- What it does: gives a walking robot's foot its grip and softens the step on flat indoor floors.
- It goes under an aluminium foot plate 96 mm wide. Measured from the ankle axis, the plate runs 150 mm forward and 122 mm back. Its corners are rounded by 40 mm at the toe and 30 mm at the heel.
- The plate's underside is 6 mm above the floor.
- A thin shoe cover surrounds the plate. Its lower edge is 6.5 mm above the floor, its outside about 57 mm from the middle, narrowing to 53 mm at 120 mm ahead of the ankle and 52 mm at 100 mm behind it, and it must never touch the ground.
- One foot may carry the whole 657 N. The wider the support, the easier the balance.
- Left and right feet are the same. 100 a year, and worn ones get replaced.

Balance depends on how far the ground contact reaches, so I let the rubber stand out 4 mm past the plate all round. That makes it 104 mm wide and 280 mm long, from 154 mm ahead of the ankle to 126 mm behind it. This rim has no plate above it and bends up when the robot leans on it, so balance can count only on the plate's own 96 by 272 mm.

Beside the ankle the rubber stays 5 mm within the shoe's outline, but the shoe narrows sooner toward its ends. There a 7 mm rim would stand out by 1 mm near the toe and 2 mm near the heel, where its edge could catch. The 4 mm rim stays 2 mm within the shoe near the toe and 1 mm near the heel.

At 6 mm thick it fills the height under the plate and keeps the shoe 0.5 mm above the rubber's top face. The whole weight on the 25,000 mm² under the plate is only 0.026 MPa, so the sheet hardly sinks when the foot stands flat.

The shape is flat and the same for both feet, so a laser cuts it from sheet without a die. It is glued to the plate. Screws would need heads sunk into soft rubber, and they would reach the floor as it wears.

The part in OpenSCAD (millimetres):

```openscad
// Sole.

$fn = 192;

SOLE_T = 6;
FOOT_HALF = 48;
TOE_Y = -150;
HEEL_Y = 122;

module sole_outline(grow) {
    hull()
        for (side = [-1, 1]) {
            translate([side * (FOOT_HALF - 40), TOE_Y + 40]) circle(r = 40 + grow);
            translate([side * (FOOT_HALF - 30), HEEL_Y - 30]) circle(r = 30 + grow);
        }
}

linear_extrude(height = SOLE_T)
    sole_outline(4);  // a 7 mm rim would stand out of the shoe near toe and heel
```
